- Open tub of a palm-sized push-along rover; holds a present of 40 × 30 × 16 mm, 50 g.
- Datum: middle of the underside; x forward, y left, z up, in mm.
- Side frames lie against flat walls at y ±24.5. Each has a 6 × 6 peg at x 0, z 12.8, and two 3 × 3 pins at x 10.65 and −11.2, z 5.2, all 3 long. Ribs make the pins 3.4 high.
- An arm's tab, 4.6 wide and 4.2 high, enters the front face (x 33.5) at y 6.6, underside z 13.8. Its barbs open 11.2 behind that face.
- A mast faces 45° forward-right: stem 6 × 4, front face centred on x 28.3, y −19.3, foot at z 5, rim at z 25. The foot has 0.6 barbs on its narrow sides. The head reaches 7 behind the front face.
- A loose lid lifts straight up past that head.
- Loads: 30 N on the rim; 10 N on the mast, 41.4 above it.
- 100 a year, indoors.

A hundred tubs a year don't pay for a mould, so I print this in PLA, floor down. Walls and floor are 2 mm. A 2.6 mm chamfer round the floor prints without support.

The frames' sockets are 3.2 mm deep, more than the wall, so a 2.5 mm pad behind each side leaves 1.3 mm of plastic. The pin sockets are 3.3 mm high, which crushes the ribs and removes play. At the front a pad makes the opening 11 mm deep, so the arm's barbs open just behind it.

The four corners are cut at 45°, and the mast stands square to one of them. That corner is filled to 9 mm from its outer face, level with the back of the mast's head. The socket is 20 mm deep: 10 N at the mast's top is 414 N·mm at the rim, a couple of about 21 N over that depth. The push itself adds to it at the rim, so the socket bears about 31 N there and 21 N at the foot. It widens at its floor for the barbs.

All pads stop at 20.4 mm and carry the lid, with one in each free corner against rocking.

The model, in CadQuery:

```python
"""Body. The tub. Origin: the middle of its underside."""

import math
import cadquery as cq

FINE_EDGE = 0.3             # lead-in at the mouths of the sockets
END_GAP = 0.2               # between the end of a peg and the floor of its socket
GLUE_GAP = 0.15             # a side, round a glued peg
PUSH_GAP = 0.1              # a side, round a stem that is pushed into an upright socket
BODY_LENGTH, BODY_WIDTH, BODY_HEIGHT = 67, 49, 25
BODY_Z = 30.6               # clearance under the floor
CORNER_CUT, CORNER_R = 7.5, 6
BILGE, RIM_R = 2.6, 0.8     # chamfer round the floor, and the rim's eased edge
BILGE_R = 1.2               # blends that chamfer into the walls
BILGE_INSIDE = 1.6
WALL = 2
FLOOR = 2
SEAT_Z = 20.4               # top of the pads that carry the lid
SIDE_PAD, FRONT_PAD, PAD_DEPTH = 30, 12, 2.5                # widths of the pads behind the sockets
POST_REACH, LEDGE = 12, 1.6                 # the filled corner that takes the mast
PIVOT_Z = 43.4
AXLES_X = {"front": 43.3, "middle": 0, "rear": -45.5}
PEG, PEG_LENGTH = 6, 3      # each side frame's glue peg
PIN, PIN_DROP = 3, 7.6      # each side frame's two square steady pins, so far under the peg; they set the frame's angle
WHEEL_D = 25
MAST_TURN = 45              # it stands square to the cut corner
STEM_WIDTH, STEM_THICK = 6, 4
MAST_SOCKET = 20
FOOT_BARB, FOOT_LEAD, FOOT_LAND, FOOT_RAMP = 0.6, 1.6, 0.4, 0.35  # its barb: height, and lengths from the foot up
HEAD_THICK = 7
ARM_Y, ARM_Z = 6.6, 44.4    # middle line and underside
TAB_WIDTH, TAB_HEIGHT, TAB_GRIP = 4.6, 4.2, 11
TAB_PLAY = 0.15
TAB_HEADROOM = 0.3
AXLE_Z = WHEEL_D / 2
PINS_X = [AXLES_X[leg] * PIN_DROP / (PIVOT_Z - AXLE_Z) for leg in ("front", "rear")]     # on the lines from the peg to the front and rear axles
POST_DEPTH = WALL + HEAD_THICK              # so that the lid, lifted straight up, passes the mast's head
CORNER = cq.Location(((BODY_LENGTH - CORNER_CUT) / 2, (CORNER_CUT - BODY_WIDTH) / 2, 0), (0, 0, 1), MAST_TURN)
MAST_PLACE = CORNER * cq.Location((0, WALL, BODY_HEIGHT - MAST_SOCKET))  # foot of the stem's front face, in the body


def tub_block(inset=0.0):
    """The body as a plain block: a box with cut and rounded corners, drawn in by inset."""
    return (
        cq.Workplane("XY")
        .box(BODY_LENGTH - 2 * inset, BODY_WIDTH - 2 * inset, BODY_HEIGHT, centered=(True, True, False))
        .edges("|Z").chamfer(CORNER_CUT - inset * (2 - math.sqrt(2)))
        .edges("|Z").fillet(CORNER_R - inset)
    )


def corner_band(depth, height):
    """All that lies within depth of the mast's corner, seen from above, up to height."""
    return cq.Workplane(cq.Plane(CORNER)).rect(BODY_WIDTH, 2 * depth).extrude(height)


def socket(mouth, width, height, depth):
    """A rectangular socket with a lead-in, going in against the normal of the plane mouth."""
    lead_in = (
        cq.Workplane(mouth)
        .rect(width + 2 * FINE_EDGE, height + 2 * FINE_EDGE)
        .workplane(offset=-FINE_EDGE)
        .rect(width, height)
        .loft()
    )
    return cq.Workplane(mouth).rect(width, height).extrude(-depth).union(lead_in)


body = (
    tub_block()
    .faces("<Z").edges().chamfer(BILGE)
    .edges().filter(lambda e: abs(e.Center().z - BILGE) < 0.01).fillet(BILGE_R)
    .faces(">Z").edges().fillet(RIM_R)
)
room = tub_block(WALL).translate((0, 0, FLOOR)).faces("<Z").edges().chamfer(BILGE_INSIDE)

# The mast's post, and a shelf beside it for the lid's cut corner
post = (
    cq.Workplane("XY")
    .center(BODY_LENGTH / 2, -BODY_WIDTH / 2)
    .rect(2 * POST_REACH, 2 * POST_REACH)
    .extrude(BODY_HEIGHT)
    .intersect(corner_band(POST_DEPTH, BODY_HEIGHT))
)
room = room.cut(post).cut(corner_band(POST_DEPTH + LEDGE, SEAT_Z))

# A pad in each corner, so that the lid can't rock
corner_pads = (
    corner_band(WALL + PAD_DEPTH, SEAT_Z)
    .mirror("XZ", union=True)
    .mirror("YZ", union=True)
)
room = room.cut(corner_pads)
body = body.cut(room)

# Pads back the wall sockets and carry the lid too
pad_y = (BODY_WIDTH - 2 * WALL - PAD_DEPTH) / 2
side_pads = (
    cq.Workplane("XY", origin=(0, 0, FLOOR))
    .pushPoints([(0, -pad_y), (0, pad_y)])
    .rect(SIDE_PAD, PAD_DEPTH)
    .extrude(SEAT_Z - FLOOR)
)
front_pad = (
    cq.Workplane("XY", origin=(0, 0, FLOOR))
    .center(BODY_LENGTH / 2 - WALL - (TAB_GRIP - WALL) / 2, ARM_Y)
    .rect(TAB_GRIP - WALL, FRONT_PAD)
    .extrude(SEAT_Z - FLOOR)
)
body = body.union(side_pads).union(front_pad)

# Glue cavities and pin sockets for the frames, the arm's opening and the mast's socket
for side in (-1, 1):
    for x, drop, size in ((0, 0, PEG), *((x, PIN_DROP, PIN) for x in PINS_X)):
        mouth = cq.Plane((x, side * BODY_WIDTH / 2, PIVOT_Z - BODY_Z - drop), xDir=(1, 0, 0), normal=(0, side, 0))
        body = body.cut(socket(mouth, size + 2 * GLUE_GAP, size + 2 * GLUE_GAP, PEG_LENGTH + END_GAP))
mouth = cq.Plane((BODY_LENGTH / 2, ARM_Y, ARM_Z - BODY_Z + (TAB_HEIGHT + TAB_HEADROOM) / 2), xDir=(0, 1, 0), normal=(1, 0, 0))
body = body.cut(socket(mouth, TAB_WIDTH + 2 * TAB_PLAY, TAB_HEIGHT + TAB_HEADROOM, TAB_GRIP))
mouth = cq.Plane(MAST_PLACE * cq.Location((0, STEM_THICK / 2, MAST_SOCKET)))
body = body.cut(socket(mouth, STEM_WIDTH + 2 * PUSH_GAP, STEM_THICK + 2 * PUSH_GAP, MAST_SOCKET))

# The socket widens at its floor for the mast's barbs; their ramps bear the loaded rover, and let go at a firm pull
side, land = STEM_WIDTH / 2 + PUSH_GAP, FOOT_LEAD + FOOT_LAND + END_GAP
barb_room = (
    cq.Workplane(cq.Plane(MAST_PLACE * cq.Location((0, STEM_THICK / 2, 0), (1, 0, 0), 90)))
    .polyline([
        (side + FOOT_BARB, 0), (side + FOOT_BARB, land), (side, land + FOOT_RAMP),
        (-side, land + FOOT_RAMP), (-side - FOOT_BARB, land), (-side - FOOT_BARB, 0),
    ])
    .close()
    .extrude(STEM_THICK / 2 + PUSH_GAP, both=True)
)
body = body.cut(barb_room)

result = body
```
